Each leg of a seated robot has a fixed knee, and this part is the lower leg's core. It joins the underside of a 38.1 mm square aluminium thigh tube at a knee bent by 67° from straight. Measured from the knee's axis, a 9.53 mm aluminium plate that carries the ankle enters its lower end, reaching from 362 mm downward, and is 28.2 mm wide there. The leg's two shells stand on M4 stand-offs, one on each side at 120 and at 340 mm, the right one 6 mm ahead of the tube's centre line and the left one 6 mm behind it. The foot may push with 100 N, some 350 mm ahead of the knee. Both joints are permanent. With 24 wanted a year, the part is hidden and indoors.

Permanent joints to aluminium at both ends suggest a welded tube, and 6063-T6 square section is sold in the size of the thigh. Using the same 38.1 × 4.76 mm stock gives full-width seams at the knee.

A 100 N push at 350 mm bends the knee end with 35 N m: 35,000 / 6,300 = 5.6 MPa, low even where welding has softened the metal. The bore is 28.6 mm, so the ankle plate slides in with 0.2 mm on each side and lies against one wall for welding.

Sawing does nearly all the work: one square cut 402 mm from the knee's axis, and one mitre that lies flat on the thigh's underside. The wall holds almost seven turns of M4 thread, so the stand-offs screw straight in. Their holes are 6 mm off the centre line, to opposite sides.

The model, in CadQuery:

```python
"""Shin tube. Mitred to the thigh tube's underside. z runs down the shin from the knee's axis, x ahead and y to the robot's right."""

import math
import cadquery as cq

SHIN = 462
THIGH_DROP, SHIN_RAKE = 4, 19  # below the level; ahead of the plumb line
LEG_TUBE = 38.1
LEG_WALL = 4.76
SHIN_POSTS = (120, 340)
SHIN_TUBE_END = SHIN - 60

KNEE_BEND = 90 - THIGH_DROP - SHIN_RAKE
SHIN_TUBE_START = LEG_TUBE / 2 / math.sin(math.radians(KNEE_BEND))
MITRE = LEG_TUBE / 2 / math.tan(math.radians(KNEE_BEND))


def leg_tube_holes(zs, shift):
    """For the shells' stand-offs, which are offset to either side of each z, or of the axis."""
    holes = cq.Workplane("XZ")
    for side in (1, -1):
        holes = holes.add(
            cq.Workplane("XZ", origin=(0, side * LEG_TUBE / 2, 0))
            .pushPoints([(side * shift, z) for z in zs])
            .circle(4 / 2)
            .extrude(side * LEG_WALL)
        )
    return holes.combine()


tube = (
    cq.Workplane("XZ")
    .polyline([
        (-LEG_TUBE / 2, SHIN_TUBE_START - MITRE),
        (LEG_TUBE / 2, SHIN_TUBE_START + MITRE),
        (LEG_TUBE / 2, SHIN_TUBE_END),
        (-LEG_TUBE / 2, SHIN_TUBE_END),
    ])
    .close()
    .extrude(LEG_TUBE / 2, both=True)
    .cut(cq.Workplane("XY").rect(LEG_TUBE - 2 * LEG_WALL, LEG_TUBE - 2 * LEG_WALL).extrude(SHIN_TUBE_END))
    .cut(leg_tube_holes(SHIN_POSTS, 6))
)

result = tube
```
